- Fastens an air cylinder's rod to the lug of a guided carriage, without letting the rod steer the carriage.
- Rod: M6, upright, with 10 mm of thread above a washer of 12 mm diameter.
- Lug: 10 mm thick, lies on the washer, with a plain 9.5 mm hole.
- The rod must be able to shift 0.75 mm each way in the lug, with about 0.1 mm of play along it.
- Hoses cross overhead: at the top of the stroke 4 mm are free above the lug.
- Load: up to 350 N along the rod, both ways, reversing often.
- It is tightened with an open spanner.
- Closed, air-purged housing; 50 a year.

An ordinary nut would clamp the lug and take away its float. This one has a sleeve that is tightened on the washer and is 10.1 mm long, so the 10 mm lug keeps 0.1 mm of play. At a general ±0.2 mm on both lengths the sleeve could come out 0.3 mm shorter than the lug and clamp it. So the sleeve is held to 10.1 ± 0.03 mm, and the lug's designer is asked to hold the lug to 10 ± 0.03 mm, which keeps the play between 0.04 and 0.16 mm. The sleeve's outside is 8 mm, which leaves 0.75 mm all round in the 9.5 mm hole.

Over an M6 thread that leaves a wall of only 1 mm, hence 42CrMo4. The load itself is small: 350 N on π/4 × (8² − 6²) = 22 mm² is 16 MPa.

The head is 13 mm across. With the rod fully to one side it still overlaps the lug by 0.7 mm, inside its chamfer. It is 3 mm high, so it passes under the hoses, and has two flats 11 mm apart. The nut is turned from bar and tapped, and the flats are milled.

Tightened dry, the nut could work loose under a load that reverses often. One turn back would raise it by 1 mm: the play would grow to 1.1 mm, and the head, which passes 0.9 mm under the hoses, would rub on them. So it is fitted with a drop of medium-strength thread lock. The drop goes into the upper half of the sleeve's thread: the rod gets there last, and pushes what is too much up into the head, away from the lug.

The model, in FreeCAD:

```python
"""Rod nut. Its sleeve is tightened onto the rod's washer, and is longer than the lug is thick. Z runs up the rod, and the washer's top lies at z = 30.6."""

import FreeCAD as App
import Part
from FreeCAD import Vector

STROKE = 20
SLIDE_POCKET = (52, -57, 77)
CYLINDER_L = 59
LUG_H = 10
LOCK_H = 16
ROD_END = 6  # M6, fitted with thread lock
ROD_WASHER = (6.4, 12, 1.6)
FLOAT_SLEEVE = 8
FLOAT_END = 0.1  # the lug's play: the sleeve is held to 0.03 either way, and the lug must be too
FLOAT_HEAD = (13, 3, 11)


def turn(*points):
    """Revolves a closed profile of (radius, z) points about Z."""
    corners = [Vector(r, 0, z) for r, z in points]
    face = Part.Face(Part.makePolygon(corners + corners[:1]))
    return face.revolve(Vector(0, 0, 0), Vector(0, 0, 1), 360)


def block(x, y, z):
    return Part.makeBox(abs(x[1] - x[0]), abs(y[1] - y[0]), abs(z[1] - z[0]), Vector(min(x), min(y), min(z)))


CYLINDER_Z = (SLIDE_POCKET[1], SLIDE_POCKET[1] + CYLINDER_L)
ROD_SHOULDER = CYLINDER_Z[1] + LOCK_H + STROKE / 2 + 1
LUG_Z = (ROD_SHOULDER + ROD_WASHER[2], ROD_SHOULDER + ROD_WASHER[2] + LUG_H)
ROD_TOP = LUG_Z[1] + FLOAT_END + FLOAT_HEAD[1]

(head, high, flats), seat = FLOAT_HEAD, LUG_Z[1] + FLOAT_END
edge, sleeve_edge = 0.3, 0.2  # chamfers
part = turn(
    (ROD_END / 2, LUG_Z[0]),
    (FLOAT_SLEEVE / 2 - sleeve_edge, LUG_Z[0]),
    (FLOAT_SLEEVE / 2, LUG_Z[0] + sleeve_edge),
    (FLOAT_SLEEVE / 2, seat),
    (head / 2 - edge, seat),
    (head / 2, seat + edge),
    (head / 2, ROD_TOP - edge),
    (head / 2 - edge, ROD_TOP),
    (ROD_END / 2, ROD_TOP),
)
for side in (-1, 1):
    part = part.cut(block((-head, head), (side * flats / 2, side * head), (seat + 1, ROD_TOP)))

result = part
Part.show(result)
```
